Steelwork is clamped to concrete poles that may not be drilled. Two studs pass either side of the pole, and this part takes their pull across its face.

- Studs: M16, 210 mm apart, centred on the pole. Each is tightened to 45 N m and has a nut with a 34.5 mm flange.
- Pole: the face is flat for about 146 mm, with chamfered corners, and varies as cast.
- In one place the part lies on two 4 mm steel strips instead of the concrete, and also holds a railing. The end of a 38.1 x 38.1 mm steel angle butts against its outer face, 40 to 78 mm from the middle, and is joined there for good.
- It stays outdoors for the life of the pole, at -25 to +40 °C.
- Each substation has six, so 1,200 are needed a year.

Tightening the studs bends this bar round the pole, and that sets its thickness. Each stud pulls 45 / (0.2 x 0.016) = 14 kN. The bar arches off the concrete in the middle and bears at the edges of the flat, 105 - 73 = 32 mm inside each stud.

- **Section, 50.8 x 15.9 mm.** The stress is 14,060 N x 32 mm / 2,134 mm³ = 211 MPa. S355 carries that with a margin; S235 would be close to yield. A 12 mm bar would reach about 369 MPa and stay bent.
- **Width.** A 38.1 mm railing angle leaves 6 mm above and below for its weld.
- **Length, 270 mm.** The bar runs 30 mm past each stud's centre, so the nut flanges bear fully.
- **Holes, 17 mm.** They give the M16 studs 1 mm of play.

It is flat bar, sawn, drilled and painted, and needs no tooling.

The part in CadQuery (millimetres):

```python
"""Backing bar."""

import cadquery as cq

IN = 25.4
CLEAR = {5: 5.5, 6: 6.6, 8: 9, 10: 11, 12: 13.5, 16: 17}
STUD_GAP = 210
BAR_W = 2 * IN
BACKING_L = 270
BACKING_T = 5 / 8 * IN

# Flat bar along x, lying on z = 0
result = (
    cq.Workplane("XY")
    .box(BACKING_L, BAR_W, BACKING_T, centered=(True, True, False))
    .pushPoints([(-STUD_GAP / 2, 0), (STUD_GAP / 2, 0)])
    .circle(CLEAR[16] / 2)
    .cutThruAll()
)
```
